Design the rear shell of a hand-held robot control panel. There are 40 a year and no money for a mould.

Datum: the panel's front face and the middle of its lower edge. The front shell is printed nylon, 16 mm deep, and 300 wide up to a height of 207; from there the top slopes to 150 wide at 231. The four corners at its sides are rounded to a radius of 18 mm, the two at the ends of the top edge to 150 mm. It has M3 inserts on 286 × 165 about a height of 102. Prints of this size may differ by 0.4 % in shrinkage.

The display's electronics reach 31 mm behind the front face. A cable gland M12 enters the lower edge, and a 12 mm push button sits in the top edge, both 4 mm left of the middle and 25.5 mm behind the face. The panel hangs by two M5 shoulder screws in its back, at heights of 110 and 205. It weighs 1.6 kg, gets carried about, and may be up to 55 mm deep in all.

With 40 a year and no mould, the shell is printed in PA12 powder. That needs no supports inside the tub, and the nylon is tough enough for something that gets carried about.

It follows the front shell's outline and brings the panel to 50 mm deep, with 3 mm walls. Behind the electronics 16 mm stays free for wires, but only 6 mm over the lower boss for the hanging screws. The back edges are bevelled by 14 mm, which gives the fingers a hold.

Shrinkage is the real problem. The screws lie 165 mm from the middle, so 0.4 % moves them by 0.66 mm. Their holes are therefore slots of 4.4 × 3.6 mm that point at the middle. An M3 screw can shift 0.7 mm along them, while the shells stay centred on each other. Each screw clamps 5 mm of plastic, at the bottom of an 11 mm boss. These bosses run up to 28 mm deep, right into the bevelled wall, and end flush with its outside, so the 7 mm holes for the screw heads open only outward. Bosses 18 mm long would end up to 10 mm short of that wall, and the holes would open into the tub: dust would get in, and a dropped screw could land on the electronics.

Two solid bosses, 14 mm across and 13 mm high, take metal M5 inserts for the hanging screws. Thread cut in nylon would wear there.

The part in build123d (millimetres):

```python
"""Pendant back. Its screws pass slots that point at the middle: the shells stay centred on each other however each has shrunk"""

import math
from types import SimpleNamespace as Sizes
from build123d import *

PENDANT = Sizes(w=300, h=231, deep=50, shoulder=207, crown=150, r=16, front=16, wall=3, edge=5, bevel=14, z=545, y=-426,
                screen=(261, 163), screen_y=102, display=(273, 175, 9), stop=(-25, 206), power=(24, 207), power_d=12,
                screws=(286, 165), slot=(4.4, 3.6), head_room=7, gland=(-4, -25.5), gland_d=12, freedrive=(-4, -25.5), studs=(205, 110), stud=6, stud_l=4)
UP, DOWN = (Align.CENTER, Align.CENTER, Align.MIN), (Align.CENTER, Align.CENTER, Align.MAX)


def level(z):
    return Plane.XY.offset(z)


def corners(w, l, x=0, y=0):
    return [(x + i * w / 2, y + j * l / 2) for i in (-1, 1) for j in (-1, 1)]


def bosses(face, points, d, h):
    with Locations(*[face.location * Pos(*p) for p in points]):
        Cylinder(d / 2, h, align=UP)


def holes(face, points, d, depth):
    with Locations(*[face.location * Pos(*p) for p in points]):
        Cylinder(d / 2, depth, align=DOWN, mode=Mode.SUBTRACT)


CENTRE = [(0, 0)]
PENDANT_SCREWS = corners(*PENDANT.screws, 0, PENDANT.screen_y)
GLAND_FACE = Plane((PENDANT.gland[0], 0, PENDANT.gland[1]), (1, 0, 0), (0, -1, 0))
FREEDRIVE_FACE = Plane((PENDANT.freedrive[0], PENDANT.h, PENDANT.freedrive[1]), (1, 0, 0), (0, 1, 0))


def pendant_outline(z, inset=0):
    p = PENDANT
    with BuildSketch(level(z)) as shape:
        Polygon((-p.w / 2, 0), (p.w / 2, 0), (p.w / 2, p.shoulder), (p.crown / 2, p.h), (-p.crown / 2, p.h), (-p.w / 2, p.shoulder), align=None)
        fillet(shape.vertices().group_by(Axis.Y)[-1], p.w / 2)
        fillet([v for v in shape.vertices() if abs(v.X) > p.w / 2 - 1], p.r + 2)
        if inset:
            offset(amount=-inset)
    return shape.sketch


def pendant_tub(inset):
    p = PENDANT
    with BuildPart() as tub:
        extrude(pendant_outline(-p.front, inset), p.front - p.deep + inset)
        chamfer(tub.faces().sort_by(Axis.Z)[0].edges(), p.bevel - 0.6 * inset)
    return tub.part


p, skin, hollow = PENDANT, pendant_tub(0), pendant_tub(PENDANT.wall)
with BuildPart() as room:
    add(hollow)
    holes(level(-p.front), PENDANT_SCREWS, 11, p.deep)  # leaves bosses that run into the bevelled wall, so that the head holes open only outward
with BuildPart() as shell:
    add(skin)
    add(room.part, mode=Mode.SUBTRACT)
    holes(level(-p.front - 5), PENDANT_SCREWS, p.head_room, p.deep)
    with BuildSketch(level(-p.front)):
        for x, y in PENDANT_SCREWS:
            with Locations((x, y)):
                SlotOverall(*p.slot, rotation=math.degrees(math.atan2(y - p.screen_y, x)))
    extrude(amount=-p.deep, mode=Mode.SUBTRACT)
    bosses(level(-p.deep), [(0, y) for y in p.studs], 14, 13)
    holes(level(11 - p.deep), [(0, y) for y in p.studs], 6, 11)
    holes(GLAND_FACE, CENTRE, p.gland_d + 0.3, p.wall)
    holes(FREEDRIVE_FACE, CENTRE, p.power_d + 0.3, p.wall)

result = shell.part
```
